A portable gas detector's pump draws air from a shaft or tank through this flexible line, which has a push-on connector at each end.

- Reach: at least 4.5 m. Mass: 245 g at most.
- Both connectors are alike. Measured from the connector's flat back face, at least 9 mm across, a barbed stem runs 9 mm into the line. It is 3.9 mm at the face, plus a 0.3 mm fillet, 3.4 mm from 3 to 5 mm, 4.5 mm at the crest at 5 mm, and 3.3 mm near the nose, chamfered to 2.7 mm. The line's end stops against the face. Nothing else clamps it.
- Flow: 0.30 to 0.35 l/min. One line volume clears in 10 s at the low end; loss is 5 mbar at most at the high end.
- Suction: 0.4 bar below ambient, without collapse.
- Tugs of 20 N.
- Fuel and hydrocarbon solvent vapours, water, ethanol wipes; -20 to +80 °C. It should soak up little vapour.
- Coils by hand into a 250 mm square pouch.
- 10,000 a year.

Flow sets the bore. At 5 m long, 4 mm would take 12.6 s to clear and 2.5 mm would lose 5.5 mbar; 3 mm takes 7.1 s and loses 2.6 mbar. The barb's crest stretches that bore by half, so the material must be elastic as well as slow to take up vapour. That points to FKM rubber.

One hazard sets the compound: ordinary FKM insulates, so a hose rubbed over a tank's rim can charge and spark in fuel vapour. The hose is therefore made of static-dissipative FKM, filled with carbon black to at most 1 MΩ per metre. That is at most 5 MΩ from end to end, and static drains safely up to about 100 MΩ. Carbon black is about as dense as the rubber, so the mass holds. In use the hose itself must be clipped to earth near the detector before it is lowered, and stay clipped until it is out, because the plastic connectors insulate it. A bought earthing lead is packed with each hose for this. Its smooth-jawed spring clip goes on the rubber over the stem, which keeps the bore from being pinched.

A 1.5 mm wall makes the hose 6 mm outside and 196 g; 2 mm would weigh 290 g. Calculated collapse is near 5 bar.

It is plain tube, extruded and cured to order in this compound, of which 10,000 hoses take 50 km a year, and cut square so that the end seats flat on the connector. At least 12 mm at each end lies straight for the stem. There the outside is drawn swollen, roughly as fitted: 6.5 mm at the face, 6.3 mm over the shank and 6.55 mm at the crest, where the real hose swells to about 6.9 mm. The bore keeps its free 3 mm, which shows the true interference. The rest lies in a loose coil with no radius under 48 mm, a 6% strain in the outer rubber.

CAD program (build123d, mm):

```python
"""Hose, of static-dissipative FKM. The bore has its free size throughout, so each barb stands in it at its real interference."""

from build123d import *

HOSE_LENGTH = 5000
HOSE_D = 6
HOSE_BORE = 3
CUFF = 12  # the straight end, which swells over the barb
SWELL_D = 6.55  # over the barb's crest, drawn low: the fitted rubber swells to about 6.9
WAIST_D = 6.3  # where it closes on the shank
END_D = 6.5  # against the connector's back face
SHANK_LENGTH = 5
ROOT_LENGTH = 3
START = (18, -113.5, 5.6)
HEADING = 162.5
LAY = [
    # Left end and the upper turns
    (14.5, 15, 113), (-23, 42, 122), (-20.5, 41, 66), (41, 44, 61), (-25.5, 137, 65), (-7.5, 143, 51.5), (26.5, 20, 56),
    (-29.8, 134, 50.5), (6.5, 213, 48), (11, 10, 81), (-2.5, 162, 48), (-15.5, 17, 48), (22.5, 73, 58), (-13.5, 68, 48),
    (2.3, 110, 64.5), (5, 84, 49), (-30, 22, 91), (45, 27, 54), (-14.5, 175, 54.8), (36, 28, 74),
    # Turns underneath, which make up the 5 m
    (-36, 127, 53.5), (18, 36, 84), (-9.6, 140, 57), (3, 58, 81), (-3.5, 144, 60.5), (-15, 16, 119), (16.5, 138, 64.8),
    (-1.5, 48, 91), (-3.3, 27, 52), (8.9, 177, 68.9), (0.6, 192, 64.5), (0, 181, 61.1), (-0.4, 187, 57.9), (0.5, 79, 48),
    (-3, 16, 90), (3, 163, 49.5), (-24.5, 17, 63), (23.1, 99, 48), (-6.5, 199, 53.7), (-3.8, 66, 48), (0.5, 147, 56.1),
    # Outer turns and right end
    (-21.5, 54, 48), (31.5, 28, 123), (-18.5, 117, 54), (0.5, 58, 93), (2.1, 164, 64), (5, 17, 133),
    (-2.5, 129, 60.5), (1.5, 61, 105), (7, 49, 52), (-4.2, 81, 75.5), (12.5, 26.5, 120),
]


def hose_line():
    """The hose's centre line: a straight end, the arcs, and what is left of the length."""
    at, way = Vector(START), Vector(1, 0, 0).rotate(Axis.Z, HEADING)
    inward = way.rotate(Axis.Z, -90)
    runs = [Edge.make_line(at, at + way * CUFF)]
    for twist, angle, radius in LAY:
        way = runs[-1] % 1
        inward = inward.rotate(Axis((0, 0, 0), way), twist)
        plane = Plane(runs[-1] @ 1 + inward * radius, x_dir=-inward, z_dir=way.cross(inward))
        runs.append(Edge.make_circle(radius, plane, 0, angle))
        inward = (plane.origin - runs[-1] @ 1).normalized()
    at, way = runs[-1] @ 1, runs[-1] % 1
    return runs + [Edge.make_line(at, at + way * (HOSE_LENGTH - sum(run.length for run in runs)))]


def hose_ends():
    """The two cut faces, with z pointing out of the hose and x downward."""
    first, *_, last = hose_line()
    return [Plane(at, x_dir=out.cross(out.cross(Vector(0, 0, 1))), z_dir=out)
            for at, out in ((first @ 0, -(first % 0)), (last @ 1, last % 1))]


with BuildPart() as hose:
    with BuildSketch(hose_ends()[0]):
        Circle(HOSE_D / 2)
        Circle(HOSE_BORE / 2, mode=Mode.SUBTRACT)
    sweep(path=Wire(hose_line()))
    # Swelling over each barb
    for end in hose_ends():
        with BuildSketch(Plane(end.origin, x_dir=-end.z_dir, z_dir=end.y_dir)):
            with BuildLine():
                flare = Spline((0, END_D / 2), (ROOT_LENGTH, WAIST_D / 2), tangents=[(1, -0.05), (1, 0)])
                shoulder = Spline(flare @ 1, (SHANK_LENGTH, SWELL_D / 2), tangents=[(1, 0), (1, 0)])
                nose = Spline(shoulder @ 1, (CUFF - 1, HOSE_D / 2), tangents=[(1, 0), (1, -0.05)])
                Polyline(nose @ 1, (0, HOSE_BORE / 2), flare @ 0)
            make_face()
        revolve(axis=Axis(end.origin, end.z_dir))

result = hose.part
```
